Four motor leads, a bundle 14 mm across, run through the middle of a robot's forearm drive. The shaft and gear round them there spin at up to 2,750 rpm. Keep the leads off both.

Take the forearm disc's front face as datum and measure back toward the elbow. The disc turns slowly with the forearm, ±180°. It has a 23 bore, 6 long, and three M3 threads on a 31 circle; a ring of screw heads leaves 50 mm free on its face. Behind it comes the spinning shaft, 29 bore, from 8 to 59.5, then a spinning gear, 24 bore, up to 89.5. From 90 to 93 there is a fixed wall with a 23.5 hole, where the leads come in.

The leads are clipped to the standing elbow behind that wall, and a loose coil of them ahead of the disc takes up most of the turn. They slide and twist a little with every move. It's dry inside, warm from the gears. One per robot, 150 a year.

The leads nearly stand still inside the liner. It is fixed to the disc, so it rubs on them only slowly, half a turn each way at most. It is a tube 22.8 outside and 19.5 inside, 96 long with its flange, turned from acetal rod. Acetal is slippery, and it would not score the steel if it ever touched.

The outside follows from the smallest spinning bore, 24, with a gap of 0.6. The free end stops at 93, flush with the back of the fixed wall, where the gap is only 0.35. If the long tube sags or runs out there, it meets the standing wall before the spinning gear.

The 1.65 mm wall leaves the 14 mm bundle 5.5 mm of slack to twist in. Both mouths are chamfered, the front one more. A flange, 40 × 3, takes three M3 screws and stays inside the ring of screw heads.

The part in build123d (millimetres):

```python
"""Cable liner. Keeps the wrist cables off the reducer's spinning bore.

z runs forward along the forearm; the disc's front face lies at z = 128."""

import math
from collections import namedtuple
from build123d import *

def ring(count, pcd, start=0, centre=(0, 0)):
    """Spots evenly spaced on a bolt circle."""
    turns = [math.radians(start + 360 * k / count) for k in range(count)]
    return [(centre[0] + pcd / 2 * math.cos(t), centre[1] + pcd / 2 * math.sin(t)) for t in turns]


CENTRE = (0, 0)
LEAD_IN = 0.5  # chamfer of bores and spigots
PITCH = {3: 0.5, 4: 0.7, 5: 0.8, 6: 1, 8: 1.25, 10: 1.5, 12: 1.75, 14: 2, 25: 1.5, 30: 1.5, 33: 2, 36: 2, 50: 3}
CLEAR = {3: 3.4, 4: 4.5, 5: 5.5, 6: 6.6, 8: 9, 10: 11, 12: 13.5, 14: 15.5, 25: 25.5, 30: 30.5}
LEAD_NOTCH = ((11, 35), 9)
DISC_X = (113, 124)
LINER_D, LINER_BORE, LINER_BACK, LINER_FLANGE, LINER_SPOTS = 23, 19.5, LEAD_NOTCH[0][1], (40, 3), ring(3, 31)


def point(axis, level, spot=CENTRE):
    p, q = spot
    return Vector({"X": (level, p, q), "Y": (p, level, q), "Z": (p, q, level)}[axis])


def on(axis, level, spot=CENTRE, way=1, turn=0):
    """The place whose z runs along an axis of the link."""
    return Location(Plane(point(axis, level, spot), x_dir=(0, 1, 0) if axis == "X" else (1, 0, 0), z_dir=point(axis, way))) * Rot(0, 0, turn)


def rod(axis, d, start, end, spots=(CENTRE,), mode=Mode.ADD):
    with Locations(*[on(axis, (start + end) / 2, spot) for spot in spots]):
        Cylinder(d / 2, abs(end - start), mode=mode)


def outline(corners, plane=Plane.XY):
    """A polygon; a corner's third number rounds it."""
    with BuildSketch(plane) as sketch:
        Polygon(*[corner[:2] for corner in corners], align=None)
        for corner in corners:
            if len(corner) > 2:
                fillet(sketch.vertices().sort_by_distance((*corner[:2], 0))[0], corner[2])
    return sketch.sketch


def chamfered(profile):
    """A turned profile of (diameter, z) as (radius, z); a third number chamfers that corner."""
    corners, out = [Vector(p[0] / 2, p[1]) for p in profile], []
    for k, p in enumerate(profile):
        ways = [(corners[(k + step) % len(corners)] - corners[k]).normalized() * p[2] for step in (-1, 1)] if len(p) > 2 else [Vector()]
        out += [((corners[k] + way).X, (corners[k] + way).Y) for way in ways]
    return out


def turned(profile, mode=Mode.ADD):
    revolve(outline(chamfered(profile), Plane.XZ), Axis.Z, mode=mode)


Holes = namedtuple("Holes", "kind d axis start end spots through")


def drilled(d, axis, start, end, spots):
    return Holes("drill", d, axis, start, end, spots, True)


def core_size(d, kind="tap"):
    """The drill that goes before a tap or a reamer."""
    return round(d - (PITCH[d] if kind == "tap" else 0.2) + 0.01, 1)


def core_depth(holes):
    return abs(holes.end - holes.start) + (2.5 * PITCH[holes.d] if holes.kind == "tap" else 1)


def cut(*groups):
    for holes in groups:
        rod(holes.axis, holes.d, holes.start, holes.end, holes.spots, Mode.SUBTRACT)
        if holes.kind in ("tap", "ream") and not holes.through:
            floor = holes.start + math.copysign(core_depth(holes), holes.end - holes.start)
            rod(holes.axis, core_size(holes.d, holes.kind), holes.end, floor, holes.spots, Mode.SUBTRACT)


DISC_FACE = DISC_X[1] + 4
LINER_FACE = DISC_FACE + LINER_FLANGE[1]
LINER_PROFILE = [(LINER_BORE, LINER_BACK, LEAD_IN), (LINER_D - 0.2, LINER_BACK, 0.3), (LINER_D - 0.2, DISC_FACE), (LINER_FLANGE[0], DISC_FACE), (LINER_FLANGE[0], LINER_FACE, LEAD_IN), (LINER_BORE, LINER_FACE, 1)]
LINER_HOLES = [drilled(CLEAR[3], "Z", LINER_FACE, DISC_FACE, LINER_SPOTS)]

with BuildPart() as liner:
    turned(LINER_PROFILE)
    cut(*LINER_HOLES)

result = liner.part
```
